A battery pack of 88 g rattles in its cradle unless something presses on it. Design what goes between the pack and the cover above.

The pack's top is z = 0, 56 mm long (x) and 21.5 wide (y); all four long edges are rounded with a radius of 2. Three ribs of the cover come down on it when the cover is closed, at x = -18, 0 and 18. Each is 1.2 mm thick and 14 long across the pack, and ends at z = 2.1. Pack height varies by a few tenths of a millimetre. The ribs mustn't dent the pack's sleeve, and the pack gets warm while it charges. The piece has to stay in place while the cover is off. 50,000 a year.

It must be soft enough to take up the pack's tolerance and thick enough to spread three thin ribs. Foam of 3 mm, squeezed to 2.1, gives 0.9 mm of squeeze. If the pack is a few tenths low, the ribs still press.

In plan it is 48 x 16.5 mm. The pack's flat top is 17.5 mm wide between its rounded edges, so the adhesive back sticks over its whole width and no edge lifts. The ribs are 14 mm long and the outer ones stand 18.6 mm from the middle at most, so all three land on foam with more than a millimetre to spare at each end.

Corners of 2 mm radius keep it from peeling. It is cut from adhesive-backed sheet on a steel-rule die, and fits either way round.

CAD program (OpenSCAD, mm):

```openscad
// Battery pad.

$fn = 96;

BATTERY_SIZE = [56, 21.5, 34];
BATTERY_PAD_T = 3;

BATTERY_PAD = [BATTERY_SIZE[0] - 8, BATTERY_SIZE[1] - 5];
BATTERY_PAD_R = 2;

module battery_pad() {
    linear_extrude(BATTERY_PAD_T)
        offset(r = BATTERY_PAD_R)
            offset(delta = -BATTERY_PAD_R)
                square(BATTERY_PAD, center = true);
}

battery_pad();
```
